The feet of a bench-top isolation table need a sole that grips the bench and does not mark it. The user turns a dial above the foot, which drags on the foot plate with up to 170 N mm. The plate must not turn with it.

The plate's underside has a round recess, 62.5 mm across and 0.5 mm deep. In its middle is an open hollow, 32 mm across, where a greased screw end turns 0.8 mm above the recess's floor. The sole must not touch that screw, and no grease may reach the bench. The hard plate must stay clear of the bench.

Each foot carries 33 to 91 N. Benches are wiped with water, detergent and alcohol. Worn soles are replaced by hand, without tools. 8,000 a year.

A disc of self-adhesive polyurethane rubber grips the bench, wears well and peels off when it is worn. It is die-cut from sheet, so it needs no mould.

At 62 mm across it drops into the recess with 0.25 mm a side. At 1 mm thick it stands 0.5 mm proud, so the plate's rim stays off the bench. It has no hole: the closed middle covers the hollow and keeps grease off the bench, and it lies flat, 0.8 mm below the screw.

The load bears on the ring between 32 and 62 mm, at 91 N/2,200 mm² = 0.04 MPa, which hardly squeezes the rubber. That ring's friction radius is about 24 mm. Even with a friction of only 0.5, it resists 91 x 0.5 x 24 = 1,090 N mm, over six times the dial's drag. Both fall together when the load is lighter.

The model, in FreeCAD:

```python
"""Sole pad."""

import FreeCAD as App
import Part
from FreeCAD import Vector

PAD_D = 62
PAD_T = 1

result = Part.makeCylinder(PAD_D / 2, PAD_T)
Part.show(result)
```
